What keeps the battery in our toy drone is this latch, and a thumb has to release it with about 5 N.

It sits on the pack's flat ABS lid. Datum: the lid's top, midway between two 1.5 mm pegs that stand 6.4 mm apart across the pack and 1.4 high; y runs to the tail, where the lid ends at y 27.1. The pack slides out toward the tail. Over it the aircraft has a bridge, underside 3.2 mm above the lid, with a window 9.6 mm wide from y 14.6 to 18.4. The latch must snap into that window by itself when the pack goes home. The slot it travels in is 12.7 mm wide, with 3.0 mm of height forward of the bridge. Behind y 21 a thumb can reach it.

Take a crash at 50 g: the 46 g pack then pulls with 23 N. Thousands of battery changes, 100,000 latches a year.

One ABS moulding can be foot, spring and catch, and ABS welds to the lid by ultrasound. The foot has two 1.6 mm holes that drop over the pegs and place it for welding. Flat on flat, nothing would focus the ultrasound and the weld would be patchy. So the foot has two pointed ridges across its underside, 0.4 mm high, 0.8 mm wide at the base and 10 mm long, at y -2 and y 1.6, which melt into the joint. Until they melt, the foot stands 0.4 mm off the lid, and the pegs still reach 1 mm into its holes.

From the foot a tongue 12 mm wide runs 23 mm toward the tail and thins from 1.9 to 1.1 mm, which spreads the bending. A barb rises through the window and hooks 0.9 mm over its rear edge, with 0.15 mm play. Its front slopes, so pushing the pack in presses it down. Its rear face is square, so a pull can't cam it out. In the crash, 23 N on 9 × 0.9 mm is 3 MPa.

The thumb presses on three ribs near the end, the last one higher. About 5 N there, 20.7 mm from the root, makes 104 N·mm on a 7.2 mm³ section: 14 MPa, low enough for repeated use. The tongue slopes up from the lid, 1.3 to 1.6 mm clear under the barb, and the lid stops it before it is overbent.

The model, in CadQuery:

```python
"""Battery latch. The brief's datum, on the lid's top midway between the pegs, lies at (0, 28, 34.6) here."""

import cadquery as cq

PEG_D = 1.5
PACK_TOP = 34.6
LATCH_FOOT = 25
LATCH_ROOT = 31
LATCH_END = 54
LATCH_HALF = 6
LATCH_PEG = (3.2, 28)
LATCH_LOW, LATCH_HIGH = (34.9, 36.9), (36.8, 38)  # the tongue's faces at its root and at its end; 5 N free it
CATCH_Y, BARB_TOP, BARB_HALF, GRIP_YS = 46.4, 38.7, 4.5, (50, 51.7, 53.4)
WELD_YS, WELD_RIDGE, WELD_HALF = (26, 29.6), 0.4, 5  # ridges under the foot, as moulded: twice as wide as high


def pair(x, y):
    """A point and its twin across the middle plane."""
    return [(x, y), (-x, y)]


def across(points, half):
    """An outline in (y, z), drawn along x."""
    return cq.Workplane("YZ").polyline(points).close().extrude(half, both=True)


def grip_rib(y, z, high, half):
    return across([(y - 0.6, z - 0.3), (y - 0.3, z + high), (y + 0.3, z + high), (y + 0.5, z - 0.3)], half)


def latch_top(y):
    return LATCH_HIGH[0] + (LATCH_HIGH[1] - LATCH_HIGH[0]) * (y - LATCH_ROOT) / (LATCH_END - LATCH_ROOT)


def make_battery_latch():
    """A tongue over the lid, which is its stop, with a barb and a ribbed thumb pad"""
    face = CATCH_Y - 0.15
    latch = across([(LATCH_FOOT, PACK_TOP), (LATCH_ROOT - 0.5, PACK_TOP), (LATCH_ROOT, LATCH_LOW[0]), (LATCH_END, LATCH_LOW[1]), (LATCH_END, LATCH_HIGH[1]), (LATCH_ROOT, LATCH_HIGH[0]),
                    (LATCH_FOOT, LATCH_HIGH[0] - 0.5)], LATCH_HALF)
    latch = latch.union(across([(face - 3.4, latch_top(face - 3.4) - 0.1), (face, latch_top(face) - 0.1), (face, BARB_TOP), (face - 0.5, BARB_TOP)], BARB_HALF))
    for y in GRIP_YS:
        latch = latch.union(grip_rib(y, latch_top(y), 0.5 + 0.5 * (y == GRIP_YS[-1]), LATCH_HALF - 0.5))
    # Pointed ridges that focus the ultrasound and melt into the lid
    for y in WELD_YS:
        latch = latch.union(across([(y - WELD_RIDGE - 0.1, PACK_TOP + 0.1), (y, PACK_TOP - WELD_RIDGE), (y + WELD_RIDGE + 0.1, PACK_TOP + 0.1)], WELD_HALF))
    return (
        latch.copyWorkplane(cq.Workplane("XY", origin=(0, 0, LATCH_HIGH[0])))
        .pushPoints(pair(*LATCH_PEG))
        .hole(PEG_D + 0.1)
    )


result = make_battery_latch()
```
